Each of the two columns of a picking robot's stand ends in a flat cap that carries the robot's main plate; 120 caps are needed a year, for a dry hall. Measured from the column's middle, with y to the rear, a 180 mm square tube with a 6 mm wall is welded below, and a 20 mm thick gusset runs forward under the cap from y = −90 to −255. The main plate lies on top and is held by M12 screws at x = ±118 and y = −238, −123 and 77, and located by a 10 mm dowel at (118, −180). One of the two caps also takes the stand's earth wire on an M6 screw at (50, 77), and a bundle of twelve cables, 136 mm wide, rises through its middle; above it the main plate is open from y = −55 to 89, which leaves the earth screw bare. The robot puts 710 N on each cap, acting up to 668 mm ahead, and its motion adds up to 230 N m that reverses.

The load is a tipping moment. About the cap's front edge, 268 mm ahead, it is 710 N × 0.4 m + 230 N m = 510 N m. The two rear screws lie 345 mm back, so they share 1.5 kN, little for an M12. Stiffness and thread depth therefore set the thickness. S235 plate of 25 mm welds to the tube and gives an M12 up to two diameters of thread, so no nuts are needed.

The outline is 290 × 375 mm. It leaves about 24 to 30 mm from each M12's centre to the edge, and 13 mm ahead of the gusset for its weld. The screw rows stand 28 mm outside the tube's faces, so a screw's end comes out beside the tube. The cable opening is 156 × 110 mm with R14 corners, inside the tube's bore.

The blank is laser-cut. The threads and the pressed dowel's hole are made after welding, through one jig over both caps, because welding moves the columns. The earth thread is blind, 15 mm deep.

The part in build123d (millimetres):

```python
"""Column cap."""

import math
from functools import cache
from build123d import *

def tan(a): return math.tan(math.radians(a))


DRIVEN = -0.03
CAP_W, CAP_T, CAP_FRONT, CAP_BACK, CAP_R = 290, 25, -268, 107, (20, 40)  # about the column's middle
CAP_SCREWS = [(x, y) for x in (-118, 118) for y in (-238, -123, 77)]
CAP_DOWEL = (118, -180)
CAP_EARTH = (50, 77)
DUCT_W, DUCT_L, DUCT_R = 156, 110, 14  # cable way through the cap
PITCH = {3: 0.5, 4: 0.7, 5: 0.8, 6: 1, 8: 1.25, 10: 1.5, 12: 1.75, 16: 2}
CORE = {3: 2.5, 4: 3.3, 5: 4.2, 6: 5, 8: 6.8, 10: 8.5, 12: 10.2}


def half_section(*points):
    """Radii and heights of a turned shape."""
    with BuildSketch(Plane.XZ) as section:
        Polygon(*points, align=None)
    return section.sketch


def stepped(*steps):
    """The outline (r, z) of a row of diameters, each (d, from, to)."""
    return [point for d, start, end in steps for point in ((d / 2, start), (d / 2, end))]


@cache
def blind_thread(m, depth):
    """A tapped hole down from z = 0, drilled two pitches deeper."""
    floor = -depth - 2 * PITCH[m]
    with BuildPart() as cutter:
        revolve(half_section((0, 0), *stepped((m, 0, -depth), (CORE[m], -depth, floor)), (0, floor - CORE[m] / 2 / tan(70))), Axis.Z)
    return cutter.part


PLATE_TAPPED = 15

with BuildPart() as cap:
    with BuildSketch() as outline:
        with Locations((0, (CAP_FRONT + CAP_BACK) / 2)):
            Rectangle(CAP_W, CAP_BACK - CAP_FRONT)
        fillet(outline.vertices().group_by(Axis.Y)[0], CAP_R[0])
        fillet(outline.vertices().group_by(Axis.Y)[-1], CAP_R[1])
        RectangleRounded(DUCT_W, DUCT_L, DUCT_R, mode=Mode.SUBTRACT)
    extrude(amount=CAP_T)
    with Locations(*CAP_SCREWS):
        Hole(12 / 2)
    with Locations(CAP_DOWEL):
        Hole((10 + DRIVEN) / 2)
    with Locations((*CAP_EARTH, CAP_T)):
        add(blind_thread(6, PLATE_TAPPED), mode=Mode.SUBTRACT)

result = cap.part
```
